A hand hole in a robot's wrist cover lets a fitter check the drive belt. It needs a lid that keeps coolant out and looks at home among painted castings. We build 300 a year.

Datum: centre of the hole, on the cover's flat outer face, x toward the tool. The hole is 140 × 88 mm. Ten M5 threads, 12 mm deep, surround it at x 78, 22, −38, −76 and −96, with z ±86, ±94, ±94, ±68 and ±24. The flat face ends at z ±116 and x −112, and its two rear corners are rounded with a radius of 94. A raised ring, Ø26, stands at x 162. Several wells of the cover's own screws lie near its edge. A foam ring, 170 × 118 outside and 14 wide, will be stuck inside the lid round the hole and must be pressed to 11 mm. The lid may stand up to 20 mm proud.

The lid's edge crosses the wells of the cover's screws, so it cannot seal there. The foam ring round the hole does that, and the lid's task is to press it evenly. I make a shallow dish 16 mm high with a 5 mm top, which leaves exactly 11 mm for the foam.

It is sand-cast in A356 like a small cover, and its sides slope 14°, which draws easily from the sand and sheds coolant. The outline follows the cover's flat face at top, bottom and rear. In front it is an arc of 137 mm radius that ends 17 mm from the ring's centre, which leaves 4 mm to the ring. A radius of 140 mm would leave 1 mm, less than two sand castings can vary, so a lid might foul the ring and not sit down.

At each screw a solid post, Ø20, stands down to the cover. The screws tighten on metal, and the foam's squeeze does not depend on the fitter. Their heads sit at 10 mm height in counterbores, so a 5 mm head ends 1 mm below the top. Left free, the posts at x 22 and −76 would stand only 2.7 and 0.7 mm from the rim's inner wall, and those at x −38 would barely touch it, with a slit on either side of them. Sand does not hold in such slits, so I fill them with metal, 20 mm wide from post to rim. The posts at x 78 get the same, as their gap would narrow to 4.5 mm at its bottom. Those at x −96 run 3 mm into the rim by themselves.

The part in build123d (millimetres):

```python
"""Belt lid.

The origin is the raised ring's centre, on the cover's flat face: the hand hole's centre lies at x = -162.
y here is the brief's z, and z points out of the cover.
"""

import math
from collections import namedtuple
from functools import cache
from build123d import *

LEAD = 1
CLEAR = {4: 4.5, 5: 5.5, 6: 6.6, 8: 9, 10: 11, 12: 13.5, 16: 17.5}
SPOT = {4: 8, 5: 10, 6: 11, 8: 15, 10: 18, 12: 20, 16: 26}
DRILL_POINT = 140
Cheek = namedtuple("Cheek", "radius back corner")
RIGHT = Cheek(122, -280, 100)
LID, LID_WALL, LID_R, LID_X, LID_SEAT = 16, 5, 137, -154, 10
LID_HOLES = [(x, s * z) for x, z in ((-84, 86), (-140, 94), (-200, 94), (-238, 68), (-258, 24)) for s in (1, -1)]
# From a post's middle into the rim: direction, length. The last two posts stand in the rim already
LID_WEBS = [(s * turn, long) for turn, long in ((51, 20), (90, 15), (106, 12), (142, 12)) for s in (1, -1)]
VIEWS = {"X": Plane.YZ, "Y": Plane.XZ, "Z": Plane.XY}
ORIGIN = Location()


def view(axis, level):
    """The sketch plane across an axis, at that coordinate."""
    return VIEWS[axis[-1]].offset(-level if axis[-1] == "Y" else level)


def point(axis, at, level):
    return view(axis, level).from_local_coords((*at, 0))


def sign(side):
    return -1 if side[0] == "-" else 1


def toward(side):
    return Vector(*(sign(side) * (side[-1] == axis) for axis in "XYZ"))


def outline(*points):
    """A polygon; a third number rounds that corner."""
    with BuildSketch() as sketch:
        Polygon(*[p[:2] for p in points], align=None)
        for u, v, radius in (p for p in points if len(p) > 2 and p[2]):
            fillet(sketch.vertices().sort_by_distance((u, v, 0))[0], radius)
    return sketch.sketch


def discs(radius, *centres, bore=0):
    with BuildSketch() as sketch:
        with Locations(*(centres or [(0, 0)])):
            Circle(radius)
            if bore:
                Circle(bore, mode=Mode.SUBTRACT)
    return sketch.sketch


def slab(axis, sketch, start, end, draft=0, edge=0):
    """A sketch extruded along an axis from one coordinate to another, with draft and a rounded far edge."""
    with BuildPart() as part:
        extrude(sketch, abs(end - start), dir=(0, 0, 1), taper=draft)
        if edge:
            fillet(part.faces().filter_by(Plane.XY).group_by(Axis.Z)[-1].edges(), edge)
    solid = part.part if (end > start) == (axis[-1] != "Y") else part.part.mirror(Plane.XY)
    return solid.moved(view(axis, start).location)


def drum(axis, *profile, centre=(0, 0)):
    """A profile of (radius, coordinate, corner radius) revolved about an axis."""
    flip = -1 if axis[-1] == "Y" else 1
    section = outline(*[(p[0], flip * p[1], *p[2:]) for p in profile])
    with BuildPart() as part:
        revolve(section.moved(Plane.XZ.location), Axis.Z)
    return part.part.moved(view(axis, 0).location * Pos(*centre))


Pocket = namedtuple("Pocket", "name side level top outline cutter frame", defaults=(20, ORIGIN))
Seat = namedtuple("Seat", "name side level at d depth cored above lead frame", defaults=(0, 0, LEAD, ORIGIN))
Holes = namedtuple("Holes", "name side level points d depth through tap thread spot above ream frame", defaults=(False, 0, 0, 0, 0, False, ORIGIN))


def bolted(name, side, level, points, size, depth, above=0, frame=ORIGIN):
    """Clearance holes right through; above: the depth of their counterbores."""
    return Holes(name, side, level, points, CLEAR[size], depth, True, spot=SPOT[size] if above else 0, above=above, frame=frame)


def removed(cut):
    """The solids that a feature takes away."""
    if isinstance(cut, Pocket):
        return [slab(cut.side, cut.outline, cut.level, cut.top).moved(cut.frame)]
    r = cut.d / 2
    if isinstance(cut, Seat):
        mouth = [(r, -cut.lead), (r + cut.lead + cut.above, cut.above)] if cut.lead else [(r, cut.above)]
        profile, points = [(0, -cut.depth), (r, -cut.depth), *mouth, (0, cut.above)], [cut.at]
    else:
        end, points = cut.depth + cut.through, cut.points
        profile = [(0, -end - (0 if cut.through else r / math.tan(math.radians(DRILL_POINT / 2)))), (r, -end)]
        if cut.tap and cut.thread < cut.depth:
            profile += [(r, -cut.thread), (cut.tap / 2, -cut.thread)]
        elif cut.tap:
            profile = [(0, -end), (cut.tap / 2, -end)]
        r, top = profile[-1][0], cut.above + (0 if cut.spot else 1)
        profile += [(r, 0), (cut.spot / 2, 0), (cut.spot / 2, top), (0, top)] if cut.spot else [(r, top), (0, top)]
    shape = drum("Z", *profile)
    return [shape.moved(cut.frame * facing(cut.side, p, cut.level)) for p in points]


def facing(side, at, level, turn=0):
    """A place on a face: z points out of it, x along the first axis of its sketch."""
    return Plane(point(side, at, level), VIEWS[side[-1]].x_dir, toward(side)).location * Rot(0, 0, turn)


def machine(cuts):
    """Takes the features off the part that is being built: faces and seats one by one, then the holes."""
    for cut in cuts:
        if not isinstance(cut, Holes):
            add(removed(cut), mode=Mode.SUBTRACT)
    if holes := [solid for cut in cuts if isinstance(cut, Holes) for solid in removed(cut)]:
        add(holes, mode=Mode.SUBTRACT)


def cheek(side, inset=0):
    """Outline of a cheek of the wrist fork, and of its cover."""
    r = side.radius - inset
    with BuildSketch() as sketch:
        add(outline((0, r), (side.back + inset, r, side.corner - inset), (side.back + inset, -r, side.corner - inset), (0, -r)))
        Circle(r)
    return sketch.sketch


def lid_outline(inset):
    with BuildSketch() as sketch:
        add(cheek(RIGHT, 7 + inset))
        add(discs(LID_R - inset, (LID_X, 0)), mode=Mode.INTERSECT)
        fillet(sketch.vertices().sort_by(Axis.X)[-2:], 24 - inset)
    return sketch.sketch


def lid_post(long):
    """Outline of a screw's post and of the metal that joins it to the rim, along x; sand would not hold in a slit there."""
    with BuildSketch() as sketch:
        add(outline((0, 10), (0, -10), (long, -10), (long, 10)))
        Circle(10)
    return sketch.sketch


@cache
def belt_lid_casting():
    with BuildPart() as lid:
        add(slab("Z", lid_outline(0), 0, LID, 14, 8))
        add(slab("Z", lid_outline(9), 0, LID - LID_WALL, 14, 3), mode=Mode.SUBTRACT)
        add(slab("Z", discs(10, *LID_HOLES[len(LID_WEBS):]), LID - 3, 0, 3))
        add([slab("Z", lid_post(long), LID - 3, 0, 3).moved(Pos(*at) * Rot(0, 0, turn)) for at, (turn, long) in zip(LID_HOLES, LID_WEBS)])
    return lid.part


@cache
def belt_lid_cuts():
    return [bolted("lid screws", "+Z", LID_SEAT, LID_HOLES, 5, LID_SEAT, LID - LID_SEAT + 1)]


casting = belt_lid_casting()
cuts = belt_lid_cuts()

with BuildPart() as part:
    add(casting)
    machine(cuts)

result = part.part
```
